On each side of a convertible hand truck, the handle slides in a steel sleeve, and the sleeve must swing on the frame. Design the pin it swings on, which becomes one piece with the sleeve.

Count from the outer face of a loose thrust washer, inward. Washer (bore 17) 0 to 3; steel plate to 6.0; spacer to 18.7; rail to 25.7; all three with 16.27 mm holes. Then comes a nylon block, cored out 21.5 mm wide as far as 30.2, with a 13.4 mm hole from there down to 37.7. There an M10 lock nut, 11.4 high, on a 2 mm washer keeps the pin in, yet must leave it free to turn. The sleeve, 38.1 mm outside in S235, has its nearest surface 9.7 mm outward of zero and its axis 28.8.

A pull on the handle puts 2.5 kN across the sleeve's axis. It swings 88° several times a day, outdoors. We need 40,000 a year.

Bending decides the diameter. The force acts 31.8 mm outside the plate's face: 2,500 × 31.8 = 80 Nm. A 16 mm journal has a section modulus of 402 mm³, so it sees about 200 MPa. It also fits the 16.27 mm holes. 16MnCr5 is stronger than plain mild steel, and low enough in carbon to weld to the sleeve.

The stud is cold headed, which suits 40,000 a year and wastes little steel. A 22 mm hexagon head, 9.7 mm long, fills the gap to the sleeve and gives the weld a seat. A 0.4 mm fillet under it clears the washer's 17 mm bore.

The journal ends 1 mm past the rail. A short cone leads to a 13 mm neck, whose shoulder stands at 38.5, 0.8 mm beyond the nylon. The nut locks against that shoulder, so the stud keeps its end float and turns freely. The M10 end is 15 mm long, with a rolled thread. Zinc plating follows the welding.

The part in CadQuery (millimetres):

```python
"""Pivot stud.

z = 0 is the washer's outer face, and z points outward, to the sleeve.
RAIL_X, LEG_X, PLATE_X, BLOCK_X, STUD_SEAT and STUD_SHOULDER count from the truck's middle.
"""

import math

import cadquery as cq

RAIL_X = 152.5
RAIL_W = 25
WEB_BACK = 7
LEG_X = 200
SLEEVE_D = 38.1
PLATE_T = 3.04
SPACER_T = 12.7
PLATE_X = RAIL_X + SPACER_T
STUD_AF = 22
STUD_D = 16
STUD_FILLET = 0.4
STUD_NECK, STUD_CONE, STUD_M, STUD_THREAD, STUD_FLOAT = 13, 3, 10, 15, 0.8
BLOCK_PROUD = 5
BLOCK_FLOOR = 11
BLOCK_X = RAIL_X - RAIL_W - BLOCK_PROUD
STUD_SEAT, STUD_SHOULDER = PLATE_X + PLATE_T + 3, BLOCK_X + BLOCK_FLOOR - STUD_FLOAT

STUD_HEAD, STUD_SHANK = LEG_X - SLEEVE_D / 2 - STUD_SEAT, STUD_SEAT - STUD_SHOULDER
STUD_JOURNAL = STUD_SEAT - RAIL_X + WEB_BACK + 1  # through plate, spacer and rail

# journal, cone, neck and M10 thread
tip = -STUD_SHANK - STUD_THREAD
shank = (
    cq.Workplane("XZ")
    .polyline([
        (0, 0),
        (0, tip),
        (STUD_M / 2, tip),
        (STUD_M / 2, -STUD_SHANK),
        (STUD_NECK / 2, -STUD_SHANK),
        (STUD_NECK / 2, -STUD_JOURNAL - STUD_CONE),
        (STUD_D / 2, -STUD_JOURNAL),
        (STUD_D / 2, 0),
    ])
    .close()
    .revolve(360, (0, 0), (0, 1))
)

stud = (
    cq.Workplane("XY")
    .polygon(6, STUD_AF / math.cos(math.radians(30)))
    .extrude(STUD_HEAD)
    .union(shank)
    .edges("%CIRCLE")
    .edges(">Z")
    .fillet(STUD_FILLET)
)

result = stud
```
